Wearers of a load-carrying exoskeleton set their thigh length with this tube. Two rings on the thigh, each 8 mm thick with a 28.2 mm bore, hold it 70 mm apart, each with an M5 screw that crosses it fore and aft. The upper ring must be able to sit anywhere from 13 to 83 mm below the tube's top, in 10 mm steps. A hip socket is turned to suit the bore and sits 38 mm deep in the top, with two 4 mm pins from the sides at 4.5 mm below the end. It has 5.5 mm holes fore and aft at 13, 23 and 33 mm below the tube's top, through which the upper ring's screw passes. In a hard step the tube carries 1.1 kN along its length and 84 N m of sideways bending, outdoors in all weather. Yearly need: 400.

Sideways bending of 84 N m is the main load. A tube of 28 × 1.2 mm has a section modulus of 649 mm³, so it sees 129 MPa, which suits 7075-T6. Stock tube only has to be sawn, drilled in a jig and then anodised, as bare 7075 corrodes outdoors.

Both rings can share one row of holes, because their 70 mm spacing is a multiple of the 10 mm step. Fifteen holes of 5.2 mm run from 13 to 153 mm below the top. They go through fore and aft, so they lie on the neutral axis of the sideways bending. With two screws sharing 1.1 kN, each hole wall bears 550 / (2 × 5 × 1.2) = 46 MPa. The tube ends 8 mm past the last hole, at 161 mm.

The model, in CadQuery:

```python
"""Thigh tube."""

import cadquery as cq

THIGH = 435
THICK_WASHER = 2
KNEE_PIN_D = 4
ADJUST_PITCH = 10
THIGH_TRAVEL = (-40, 30)
TUBE_D, TUBE_WALL, TUBE_HOLE_D = 28, 1.2, 5.2
BRACKET_Z = (260, 330)
BRACKET_H = 8
POST_SHOULDER = 20
ELASTIC_H = 5
SOCKET_H = 25
SPIGOT_PIN_Z = -4.5
TUBE_TOP = THIGH - POST_SHOULDER - THICK_WASHER - ELASTIC_H - SOCKET_H


def hole_row(screws, travel):
    """Heights of the holes that these screws need in a bar that is moved up by this travel."""
    return range(screws[0] - max(travel), screws[-1] - min(travel) + 1, ADJUST_PITCH)


TUBE_ROW = [z - TUBE_TOP for z in hole_row(BRACKET_Z, THIGH_TRAVEL)]
TUBE_LENGTH = BRACKET_H - TUBE_ROW[0]

tube = (
    cq.Workplane("XY")
    .circle(TUBE_D / 2)
    .circle(TUBE_D / 2 - TUBE_WALL)
    .extrude(-TUBE_LENGTH)
)
row = (
    cq.Workplane("XZ")
    .pushPoints([(0, z) for z in TUBE_ROW])
    .circle(TUBE_HOLE_D / 2)
    .extrude(TUBE_D, both=True)
)
pin = (
    cq.Workplane("YZ")
    .center(0, SPIGOT_PIN_Z)
    .circle(KNEE_PIN_D / 2)
    .extrude(TUBE_D, both=True)
)

result = tube.cut(row).cut(pin)
```
